Three pleated air filters lie in a row on top of each fuel cell stack, between two end plates. Something must stop them from lifting when the aircraft shakes, yet let them be changed through windows in the casing's sides, which begin 2.5 mm above them. Fans draw the air down through them, so in use they are sucked onto the stack; they weigh 30 g each.

The filters' tops are level with the end plates' tops. Each plate has an M5 thread for this part, and the threads are nominally 348 mm apart. One plate is fixed. The other moves as the cells settle or swell: up to 3 mm inward and 1.5 mm outward. Its screw clamps a spacer 7 mm across and 2 mm high, so the part there must stay free to slide. The casing is 364 mm long. Two parts serve each stack, and there are two stacks, which makes 120 a year. The air is damp.

Holding down 90 g of filter takes almost nothing; the real question is the moving end plate.

A flat strip of 5052-H32, 364 × 14 × 1.5 mm, spans the stack. One end has a plain 5.5 mm hole and is clamped. The other has a slot 12.3 × 7.3 mm round the 7 mm spacer, which gives 5.3 mm of travel. The slot's middle is 1 mm inward of the nominal screw, since the cells settle more than they swell: it allows 3.65 mm in and 1.65 mm out. The spacer is 2 mm high and the strip 1.5, so the screw's head leaves 0.5 mm of play and never grips it.

At 14 mm wide, the strip keeps 3.35 mm of metal on each side of the slot, and two strips cover only about a tenth of the filters' width. To change a filter, both strips are unscrewed, and it is lifted and drawn out through a window. It is laser-cut, and anodised against the damp.

CAD program (FreeCAD, mm):

```python
"""Filter strip."""

import math

import FreeCAD as App
import Part
from FreeCAD import Vector

CASE_L = 364
SHEET_T = 1.5
END_T = 16
END_IN = CASE_L / 2 - END_T
PACK_SLOT = 5
SLOT_SHIFT = -1
LIMITER_D = 7


def rounded_rectangle(x, y, w, h, r, z=0):
    """Face of a rectangle with rounded corners, centred on (x, y) at height z."""
    corners = [
        (x + w / 2 - r, y + h / 2 - r, 0),
        (x - w / 2 + r, y + h / 2 - r, 90),
        (x - w / 2 + r, y - h / 2 + r, 180),
        (x + w / 2 - r, y - h / 2 + r, 270),
    ]
    arcs = []
    for cx, cy, start in corners:
        angles = [math.radians(start + a) for a in (0, 45, 90)]
        arcs.append([Vector(cx + r * math.cos(a), cy + r * math.sin(a), z) for a in angles])
    edges = []
    for i, points in enumerate(arcs):
        edges.append(Part.Arc(*points).toShape())
        edges.append(Part.LineSegment(points[2], arcs[(i + 1) % 4][0]).toShape())
    return Part.Face(Part.Wire(edges))


def cut_out(part, depth, *windows):
    """Cuts windows (x, y, width, height, corner radius) into a part, to both sides of the XY plane."""
    for x, y, w, h, r in windows:
        window = rounded_rectangle(x, y, w, h, r, -depth)
        part = part.cut(window.extrude(Vector(0, 0, 2 * depth)))
    return part


END_SCREW_Y = END_IN + END_T / 2
SLOT_W = LIMITER_D + 0.3
length = CASE_L
width = 14
t = SHEET_T
r = 2
holes = [(5.5, -END_SCREW_Y, 0)]
windows = [(END_SCREW_Y + SLOT_SHIFT, 0, SLOT_W + PACK_SLOT, SLOT_W, 3.6)]

blank = rounded_rectangle(0, 0, length, width, r).extrude(Vector(0, 0, t))
for d, x, y in holes:
    blank = blank.cut(Part.makeCylinder(d / 2, t, Vector(x, y, 0)))
blank = cut_out(blank, t, *windows)

result = blank
Part.show(result)
```
